The valve of a drinking water faucet is a bought ceramic headwork that lies crosswise in the faucet's round body. This part joins the two and covers the headwork as far as the handle.

Distances are from the body's axis, along the valve.
- Body: stainless, 33 mm across, with a 27.05 mm cross bore whose floor is at 7.5 mm.
- Headwork: G3/8 thread, 8 mm long, under a 20 mm flange. The flange's underside must sit at 16 mm. Above it is a 15 mm hexagon, 6 mm high, tightened with a deep socket.
- Seal under the flange: copper ring 17 x 21 x 1.5 mm.
- Handle: 27 mm across, starts at 31.2 mm and turns.
- Drinking water at 0.4 MPa. A knock on the handle gives 5 N m.
- Visible and polished; 20,000 a year.

The flange's place settles the inside: 16 mm less the 1.5 mm copper ring puts the shoulder at 14.5 mm. From there down to the bore's floor at 7.5 mm runs the G3/8 thread, nearly five turns of which engage.

Above the shoulder the bore opens to 24 mm, which admits the socket for the hexagon and leaves a 1.5 mm wall. The outside is 27 mm, level with the handle, and ends at 31 mm, so the handle turns with 0.2 mm to spare.

The part is turned from stainless 304 bar and brazed into the body, which leaves no seam for water. At its sides it sits only 2 mm deep in the round body. Even if the whole joint were that shallow, 5 N m would shear it at 5000 / (2π x 13.5² x 2) = 2.2 MPa. The outer edges have 0.3 mm chamfers.

CAD program (CadQuery, mm):

```python
"""Valve sleeve."""

import cadquery as cq

HANDLE_D = 27
SLEEVE_END = 31
WORKS_D = 16.662
SHOULDER_X = 14.5
SLEEVE_X = 7.5
SLEEVE_BORE = 24

sleeve = (
    cq.Workplane("XY", origin=(0, 0, SLEEVE_X))
    .circle(HANDLE_D / 2)
    .extrude(SLEEVE_END - SLEEVE_X)
    .edges("%CIRCLE")
    .chamfer(0.3)
    .faces(">Z")
    .workplane()
    .cboreHole(WORKS_D, SLEEVE_BORE, SLEEVE_END - SHOULDER_X)
)

result = sleeve
```
